A user turns this screw with two fingers to lock or free the bezel of a dial indicator. Take the outer face of the clamp shoe, under the head, as datum, inward positive.

- Shoe: hardened stainless sheet, 1 mm thick and 6.4 mm wide, with a 3.2 mm hole.
- Case: aluminium, tapped M3 right through its wall, from 1.7 to 8.7 mm. Beyond that is the movement, which must stay clear.
- Bezel: its knurled band starts 8 mm to one side of the screw's axis, and fingers must not catch it.

A strong hand puts on 0.15 N m. Half a turn should be enough to free the bezel. It is handled with oily fingers and sits in plain view on the gauge, and it comes out for service. Annual quantity: 20,000.

Grip and looks settle the head, the case wall settles the thread. I turn the screw from C360 brass, which machines quickly, and nickel plate it against sweat and oil.

The head is 9 mm across over a diamond knurl, small pyramids 0.25 mm high that hold in oily fingers. It stays 3.5 mm clear of the bezel's band. It is 4.7 mm high at the edge, with a 1 mm dome.

The M3 stud is 7 mm long. About 5 mm of thread engages the aluminium, and the end stops 1.7 mm short of the movement. An undercut 2.3 mm wide and 1.3 mm long lets the thread finish before the head, so the head seats flat on the shoe.

A torque of 0.15 N m gives about 0.15 / (0.2 × 0.003) = 250 N of clamp. In the undercut's 4.2 mm² that is 60 MPa, easy for brass. Half a turn lifts the head 0.25 mm.

The part in CadQuery (millimetres):

```python
"""Lock screw. The diamond knurl is staggered rows of small pyramids.

z = 0 is the shoe's outer face, under the head; z points outward, so the brief's inward depths are negative here.
"""

from math import asin, cos, pi, sin
import cadquery as cq

PITCH = {1.6: 0.35, 2: 0.4, 2.5: 0.45, 3: 0.5}            # ISO metric coarse threads
KNURL_DEPTH = 0.25
KNOB_D = 9
KNOB_H = 4.7
KNOB_DOME = 1
KNOB_RIBS = 30
LOCK_M, LOCK_L = 3, 7


def relief(m):
    """Diameter and width of the undercut at a thread's shoulder."""
    return round(m - 1.4 * PITCH[m], 1), round(2 * PITCH[m] + 0.3, 1)


def stud(m, length):
    """A threaded stud below z = 0, with its undercut."""
    d, width = relief(m)
    thread = (
        cq.Workplane("XY", origin=(0, 0, -width))
        .circle(m / 2)
        .extrude(width - length)
        .faces("<Z")
        .edges()
        .chamfer(0.7 * PITCH[m])
    )
    return cq.Workplane("XY").circle(d / 2).extrude(-width).union(thread)


def make_knob(d, height, dome, m, length):
    """A domed head on a stud."""
    radius = ((d / 2) ** 2 + dome**2) / (2 * dome)
    half = asin(d / 2 / radius) / 2
    top = height + dome
    head = (
        cq.Workplane("XZ")
        .polyline([(0, top), (0, 0), (d / 2, 0), (d / 2, height)])
        .threePointArc((radius * sin(half), top - radius * (1 - cos(half))), (0, top))
        .close()
        .revolve(360, (0, 0), (0, 1))
    )
    return head.union(stud(m, length))


pitch, core, sunk = pi * KNOB_D / KNOB_RIBS, KNOB_D - 2 * KNURL_DEPTH, KNURL_DEPTH / 8
diamond = (
    cq.Workplane("YZ", origin=(core / 2 - sunk, 0, 0))
    .polygon(4, 2 * 0.47 * pitch)
    .extrude(KNURL_DEPTH + sunk, taper=40)
    .val()
)
knurl = [
    diamond.moved(
        cq.Location(
            cq.Vector(0, 0, row * pitch / 2),
            cq.Vector(0, 0, 1),
            (row + 2 * rib) * 180 / KNOB_RIBS,
        )
    )
    for row in range(1, round(2 * KNOB_H / pitch))
    for rib in range(KNOB_RIBS)
]
knob = make_knob(core, KNOB_H, KNOB_DOME, LOCK_M, LOCK_L)

result = cq.Workplane(obj=knob.val().fuse(*knurl).clean())
```
